Two of these stand side by side as the mast of a sampler, and a laminate slider runs up and down them, with a reamed 4 mm bore on one and a 4 mm fork on the other, dry and in acid fumes. From the floor of the lower hole, which is 4 mm across and 14 mm deep in a laminate block, the cap's 4 mm hole begins at 147.4 mm and ends at 161.4, and the cap must be free to move about a millimetre either way to set a belt's tension. A 45 N knock at the top gives each up to 22.5 N sideways, 155 mm above the lower hole's mouth, and it must not stay bent; we need 400 a year.

Taken as a plain cantilever, the rod sees 22.5 × 155 / 5.96 = 585 MPa. The cap ties the pair together and lowers that, but soft stainless could still take a set. I use hardened shafting, which also stands up to the slider.

It is ground to 3.93 mm and then hard chromed, which adds about 0.02 mm to the diameter. The chrome resists the fumes, and the 0.05 mm or so left in a 4 mm bore lets the slider run dry and gives glue a film in the lower hole.

The length is 160 mm: 14 in the block, 12.6 in the cap, and 1.4 mm short of the cap's floor, so the cap can still go down as well as up. Both ends have a 0.4 mm chamfer to enter the reamed holes. Sawing, facing and grinding give it its shape, and both rods are the same.

The part in FreeCAD (millimetres):

```python
"""Mast rod."""

import FreeCAD as App
import Part
from FreeCAD import Vector

COATED_PLAY = 0.07
MAST_ROD_D = 4
MAST_ROD_FIT = MAST_ROD_D - COATED_PLAY
MAST_ROD_L = 160


def turned_solid(outside):
    """Revolves (diameter, z) corners about z."""
    corners = [(0, outside[0][1]), *outside, (0, outside[-1][1])]
    points = [Vector(d / 2, 0, z) for d, z in corners]
    profile = Part.Face(Part.makePolygon(points + points[:1]))
    return profile.revolve(Vector(0, 0, 0), Vector(0, 0, 1), 360)


def rod(d, low, high, end):
    """The outside of a rod with a chamfer at each end."""
    return [(d - 2 * end, low), (d, low + end), (d, high - end), (d - 2 * end, high)]


MAST_ROD_OUTSIDE = rod(MAST_ROD_FIT, 0, MAST_ROD_L, 0.4)

result = turned_solid(MAST_ROD_OUTSIDE)
Part.show(result)
```
